A cleaning machine that is wheeled through hotels, over sills and up ramps needs a tyre for its rear wheels. The polypropylene rim is 216 mm in diameter and 46 wide, with a central rib 4 mm high, 4 mm wide at its root and 3 at its tip; the axle stands 152.5 mm above the floor, inside an arch of 162 mm radius whose side wall comes as near as 3 mm to the wheel. Each tyre carries up to 740 N, must not go flat or work off the rim, and 6,000 are needed a year.

An air tyre can go flat, and solid rubber 44 mm deep would be heavy and hard. I use microcellular polyurethane foam, moulded directly round the wheel. It takes the rim's shape as it forms, so nothing has to be stretched over the rim, and the rim's rib is buried in a matching groove that stops sideways creep.

The outside diameter is 305 mm, set by the axle's height. That leaves 44.5 mm of foam over the rim to soften sills, and 9.5 mm to the arch.

The tyre is as wide as the rim, 46 mm, so it adds nothing towards the side wall. Its outer edges are rounded by 21.5 mm, which leaves a crown only 3 mm flat. The contact is narrow when the machine is empty and widens as the foam flattens under load. There is no tread pattern.

The model, in FreeCAD:

```python
"""Tyre."""

import math

import FreeCAD as App
import Part
from FreeCAD import Vector

WHEEL_R = 152.5
WHEEL_W = 46
RIM_R = 108
RIM_SEAT = [(RIM_R, WHEEL_W / 2), (RIM_R + 0.4, 2), (RIM_R + 4, 1.5), (RIM_R + 4, -1.5), (RIM_R + 0.4, -2), (RIM_R, -WHEEL_W / 2)]

radius = 21.5

x = WHEEL_R - radius
z = WHEEL_W / 2 - radius
mid = radius * math.sqrt(0.5)

seat = [Vector(px, 0, pz) for px, pz in RIM_SEAT]
bottom = Vector(x, 0, -WHEEL_W / 2)
tread_bottom = Vector(WHEEL_R, 0, -z)
tread_top = Vector(WHEEL_R, 0, z)
top = Vector(x, 0, WHEEL_W / 2)

edges = Part.makePolygon(seat + [bottom]).Edges
edges += [
    Part.Arc(bottom, Vector(x + mid, 0, -z - mid), tread_bottom).toShape(),
    Part.LineSegment(tread_bottom, tread_top).toShape(),
    Part.Arc(tread_top, Vector(x + mid, 0, z + mid), top).toShape(),
    Part.LineSegment(top, seat[0]).toShape(),
]

profile = Part.Face(Part.Wire(edges))
result = profile.revolve(Vector(0, 0, 0), Vector(0, 0, 1), 360)

Part.show(result)
```
